This piece passes a robot elbow's torque from a reducer to the next link, and must strain enough for bonded gauges to read it. The datum is the reducer's output face.

- Reducer side: centring boss 61 mm in diameter and 2.5 mm high, 12 M8 threads on a 76 mm circle. The reducer's fixed ring surrounds the output from 119 mm outward and must not be touched.
- Link side: seat 18 mm from the datum, in a bore of 144 mm. The link bears only outside 117 mm. Its 12 M6 screws on 130 mm come from the link, and a 5 mm dowel stands at 65 mm radius.
- A cable tube of 35 mm passes the middle, sealed by an O-ring, its flange held by two M3 on 50 mm.
- Torque: 382 N m rated, 802 N m peak.
- Two independent channels, insensitive to tilt.
- The shoulder lifts it, so keep it light.
- 800 needed each year.

A hub and a rim joined by eight spokes turn torque into shear at places where gauges can be bonded. Opposite spokes can be paired, two to a channel, so that tilt cancels.

The spokes are 7 mm wide and 16.5 mm deep at a radius of 53 mm. At rated torque each takes 382 / (8 × 0.053) = 900 N, or 7.8 MPa of mean shear. Aluminium answers with about 0.3 mm/m of shear strain, three times what steel would give, and is lighter. At peak the mean is only 16 MPa, far below what 7075-T6 bears.

The ring is turned from bar, then the windows and holes are milled. Rim and spokes stand 1.5 mm off the datum plane, so only the hub touches the reducer. The M8 heads are sunk in the hub and the rim is tapped M6. The centre bore has a step for the O-ring, with a 20° lead-in and rounded edges, so that the tube enters without cutting it.

The part in CadQuery (millimetres):

```python
"""Medium torque sensor."""

import math
import cadquery as cq

LEAD = 0.6  # lead-in chamfers
PLAY = 0.08  # pilots, on the diameter, off the shaft
PILOT = 3
GLAND = (2.1, 1.15)
SEAL_LEAD, SEAL_LEAD_ANGLE, SEAL_LEAD_ROUND = 1.5, 20, 0.5  # the lead-ins that a guide tube's O-ring passes (ISO 3601-2)
SEAL_LEAD_RISE = SEAL_LEAD * math.tan(math.radians(SEAL_LEAD_ANGLE))
CLEAR = {3: 3.4, 4: 4.5, 5: 5.5, 6: 6.6, 8: 9, 12: 13.5, 16: 18}  # ISO 273
SINK = {4: 8, 5: 9.5, 6: 11, 8: 14}
COARSE = {3: 0.5, 4: 0.7, 5: 0.8, 6: 1, 8: 1.25, 12: 1.75, 16: 2}  # ISO 261
DRILL_POINT = math.tan(math.radians(20))
DOWEL = 5
DOWEL_LENGTH = 12
DOWEL_OUT = 4
DOWEL_TIGHT = 0.02

output_bolts = (76, 12, 8, 20)
shaft = 55
hub, rim, radius, thick = 48, 58, 72, 18
rim_bolts = (130, 12, 6, 25)
tube = (35, 29)

SPOKES = 8
SPOKE_WIDTH = 7
TUBE_BOLTS = (50, 2, 3, 12)
TUBE_CLOCK = 135


def polar(r, angle):
    return r * math.cos(math.radians(angle)), r * math.sin(math.radians(angle))


def circle_of(bolts, first=0):
    return [polar(bolts[0] / 2, first + k * 360 / bolts[1]) for k in range(bolts[1])]


def turned(*outline):
    """A body of revolution about Z from (radius, z) corners."""
    return cq.Workplane("XZ").polyline(outline).close().revolve(360, (0, 0), (0, 1))


SENSOR_RELIEF = 1.5  # the rim and spokes stand off the reducer

output_pilot = shaft / 2 + 3
r = radius - PLAY / 2
bore = tube[0] / 2
gland = bore + GLAND[1]
gland_floor = thick - SEAL_LEAD - GLAND[0]

sensor = turned(
    (hub - 1, 0), (hub - 1, SENSOR_RELIEF), (r, SENSOR_RELIEF), (r, thick - LEAD), (r - LEAD, thick),
    # the step for the guide tube's O-ring, from its lead-in down to its floor
    (gland + SEAL_LEAD_RISE, thick), (gland, thick - SEAL_LEAD), (gland, gland_floor), (bore, gland_floor),
    (bore, PILOT), (output_pilot, PILOT), (output_pilot, LEAD), (output_pilot + LEAD, 0),
)
sensor = (
    sensor.edges("%CIRCLE")
    .filter(lambda e: e.Center().z > thick - SEAL_LEAD - 0.1 and e.radius() < gland + 1)
    .fillet(SEAL_LEAD_ROUND)
)

# The windows between the spokes
middle, width = (hub + rim) / 2, rim - hub
half = math.degrees(math.asin((SPOKE_WIDTH + width) / 2 / middle))
slots = cq.Workplane("XY")
for k in range(SPOKES):
    start, end = k * 360 / SPOKES + half, (k + 1) * 360 / SPOKES - half
    slots = (
        slots.moveTo(*polar(hub, start))
        .threePointArc(polar(hub, (start + end) / 2), polar(hub, end))
        .tangentArcPoint(polar(rim, end), relative=False)
        .threePointArc(polar(rim, (start + end) / 2), polar(rim, start))
        .tangentArcPoint(polar(hub, start), relative=False)
        .close()
    )
sensor = sensor.cut(slots.extrude(thick))

# Hub bolts and rim bolts
m = output_bolts[2]
sensor = (
    sensor.faces(">Z").workplane(origin=(0, 0, thick))
    .pushPoints(circle_of(output_bolts, 180 / output_bolts[1]))
    .cboreHole(CLEAR[m], SINK[m], m + 0.5)
    .pushPoints(circle_of(rim_bolts, 180 / rim_bolts[1]))
    .hole(rim_bolts[2])
)

# The guide tube's screws
tap, pitch, depth = TUBE_BOLTS[2] / 2, COARSE[TUBE_BOLTS[2]], 7
core = tap - pitch / 2
bottom = -depth - 3 * pitch  # the tap drill goes three pitches deeper
tapped = turned((0, 0), (tap, 0), (tap, -depth), (core, -depth), (core, bottom), (0, bottom - core * DRILL_POINT))
for x, y in circle_of(TUBE_BOLTS, TUBE_CLOCK):
    sensor = sensor.cut(tapped.translate((x, y, thick)))

# The rim's dowel
ream, depth = (DOWEL - DOWEL_TIGHT) / 2, DOWEL_LENGTH - DOWEL_OUT
dowel_seat = turned((0, 0), (ream, 0), (ream, -depth), (0, -depth - ream * DRILL_POINT))
sensor = sensor.cut(dowel_seat.translate((-rim_bolts[0] / 2, 0, thick)))

result = sensor
```
